A towed carrier is pulled by two swivel rings screwed in from outside its rear wall. We need the piece behind the wall that each ring screws into.

The ring's stem is M24 and 42 mm long. It first passes through 15 mm of sheet and plate, with a 25 mm hole in the plate. Measured from the stem's axis, the underside of the deck is 38 mm above; nothing else is close. The piece becomes a permanent part of the welded steel wall. In a bad tow, with loaded castors swinging round, one ring may take the whole pull of 13 kN straight outward. Indoor use, four pieces a year.

The pull is outward, so I put a plain round boss against the inside of the wall. The ring then draws it onto the plate and the weld only keeps it in place. With a 56 mm outside diameter, less its chamfers, it bears on the ring between 54 and 26 mm, about 1,760 mm². At 13 kN that is about 7 MPa.

The 56 mm also leaves 10 mm below the deck. A MAG nozzle, about 20 mm across, doesn't get in there, so the fillet runs round the boss's lower half only, which is enough for a weld that just keeps it in place. Of the 42 mm stem, 27 reaches the boss, a little over one thread diameter. A length of 30 takes all of it.

S355 welds readily to the wall. The boss is turned from a sawn billet with 1 mm chamfers, and the M24 is tapped after welding so that distortion doesn't tighten the thread.

CAD program (CadQuery, mm):

```python
"""Ring boss."""

import cadquery as cq

RING_BOSS = (56, 30)

result = (
    cq.Workplane("XY")
    .circle(RING_BOSS[0] / 2)
    .circle(24 / 2)
    .extrude(RING_BOSS[1])
    .faces("|Z")
    .edges()
    .chamfer(1)
)
```
